Design the upright that carries and turns two shelves in a display case. It is in full view between the goods, so it should nearly vanish.

Datum: the underside of its foot, which stands on a bearing collar. A spigot, 10.8 mm across, rises 3.5 mm from the collar into the post. Through it comes a 7 mm motor shaft, ending 12 mm up; its end has a 3.1 mm slot, open at the top, from 3 mm up. The post must take torque from that slot, up to 390 N mm, and let the shaft draw out downwards.

At the top, a 6 × 24 mm steel pin, fixed 14 mm deep in the post, runs in a bearing whose lowest point is 346.2 mm up. The post may lift, but not off the spigot.

Shelves and their supports have 20.4 mm square holes. Load: 24 N down, 6.5 N sideways at the pin. The foot may run 38 K over a 35 °C room. 1,000 a year.

To nearly vanish, the post is solid clear acrylic, polished. Stock 20 mm square bar fits the shelves' holes with 0.2 mm a side, and its flats turn them without keys.

It is sawn to 345 mm. That leaves 1.2 mm under the upper bearing, so the post can lift a little but never clears the 3.5 mm spigot.

The foot has an 11 mm socket, 13 mm deep, with its mouth opened to 12 mm. It takes the spigot with 0.2 mm of play, and the shaft's end with 1 mm above it. An M3 hole is tapped right across, 6 mm up. A screw in it lies in the shaft's slot, clear of the spigot, and the shaft can slide off it downwards. The socket leaves 4.5 mm of wall each side for the thread; at 390 N mm the screw presses on it with about 2 MPa.

The pin's hole is 6.2 mm and 14 mm deep, with room for cement. Both ends are drilled in one jig that locates on the bar's sides, so pin and socket line up.

The foot may reach 73 °C, which is warm for acrylic and needs a heat run.

CAD program (CadQuery, mm):

```python
"""Post, from the underside of its foot up. Its length follows from heights in the case, taken from the table."""

import cadquery as cq

T = 3                       # sheet of the case's ceiling and of its covers, top and bottom
THICK = 6                   # the case's deck, which holds the bearing collar
POST = 20                   # square bar
CEMENT = 0.2                # room for cement on the diameter of the pin's hole, 0.1 a side
M3 = 3
BAND_H = 70
FOOT_H, CLEAR_H = 10, 320
LAP = 14                    # from the sill of the case's opening down to the deck
SILL_Z = FOOT_H + BAND_H
DECK_TOP = SILL_Z - LAP
DECK_Z = DECK_TOP - THICK
CAP_Z = SILL_Z + CLEAR_H
TOP = CAP_Z + BAND_H
BLOCK_L = DECK_Z - FOOT_H - T       # space from deck to bottom cover, and from ceiling to top cover
CEILING_Z = TOP - BLOCK_L - 2 * T
POST_Z, CROSS_H = 70, 6
POST_L = CEILING_Z - POST_Z - 2     # ends 2 mm under the ceiling, which holds the upper bearing
SOCKET_D, SOCKET_L, SOCKET_MOUTH = 11, 13, 12   # takes the bearing collar's spigot, and above it the motor shaft
PIVOT_D = 6
PIVOT_IN = 14

result = (
    cq.Workplane("XY")
    .box(POST, POST, POST_L, centered=(True, True, False))
    .faces(">Z").workplane(origin=(0, 0, 0))        # seat of the pivot pin
    .hole(PIVOT_D + CEMENT, PIVOT_IN)
    .faces("<Z").workplane(origin=(0, 0, 0))
    .cskHole(SOCKET_D, SOCKET_MOUTH, 90, SOCKET_L)
    .faces("<Y").workplane(origin=(0, 0, CROSS_H))
    .hole(M3)
)
```
